- Nut for a switch holder. It sits inside a round plastic cover and is drawn outward against two rims, so that the holder grips the cover from outside.
- Datum: cover axis and the middle of the slot between the rims.
- Rims: inner radius 12.7 mm, slot 3.3 mm wide, each rim 2.7 mm deep, with walls beyond.
- Screw: M2.5 × 8, pointing at the axis. Its head seats 16.3 mm from the axis.
- A fixed boss inside reaches 7.7 mm from the axis. The block must pass it when the holder is moved round.
- It must not turn with the screw.
- Reset often, with a small screwdriver.
- Two per unit, 6,000 a year.

The thread is used again and again, so it should be metal. The shape is the same along its whole length, which suits an extruded profile: 6063-T6, sawn to length and tapped.

The top is crowned to the rims' 12.7 mm radius, so it bears on its full 7 mm width without pressing an edge into the plastic. A length of 8 mm fits between the walls, which are 8.7 mm apart, and puts 2.35 mm under each rim. The walls also keep it from turning with the screw.

The underside lies 8.3 mm from the axis. That clears the boss by 0.6 mm and is exactly where an 8 mm screw ends, so nothing sticks out below. The M2.5 thread has 4.4 mm of metal, about 1.8 times its diameter.

The part in CadQuery (millimetres):

```python
"""Clamp block."""

import math
import cadquery as cq

COVER_WALL = 1.8
BARREL_R = 14.5
BARREL_INNER_R = BARREL_R - COVER_WALL
HOLDER_SCREW_D = 2.5
CLAMP_BLOCK_WIDTH = 7
CLAMP_BLOCK_LENGTH = 8
CLAMP_BLOCK_BASE = 8.3

half_width = CLAMP_BLOCK_WIDTH / 2
corner_x = math.sqrt(BARREL_INNER_R**2 - half_width**2)

block = (
    cq.Workplane("XY")
    .moveTo(CLAMP_BLOCK_BASE, -half_width)
    .lineTo(corner_x, -half_width)
    .threePointArc((BARREL_INNER_R, 0), (corner_x, half_width))
    .lineTo(CLAMP_BLOCK_BASE, half_width)
    .close()
    .extrude(CLAMP_BLOCK_LENGTH / 2, both=True)
    .faces("<X")
    .workplane(origin=(0, 0, 0))
    .hole(HOLDER_SCREW_D)
)

result = block
```
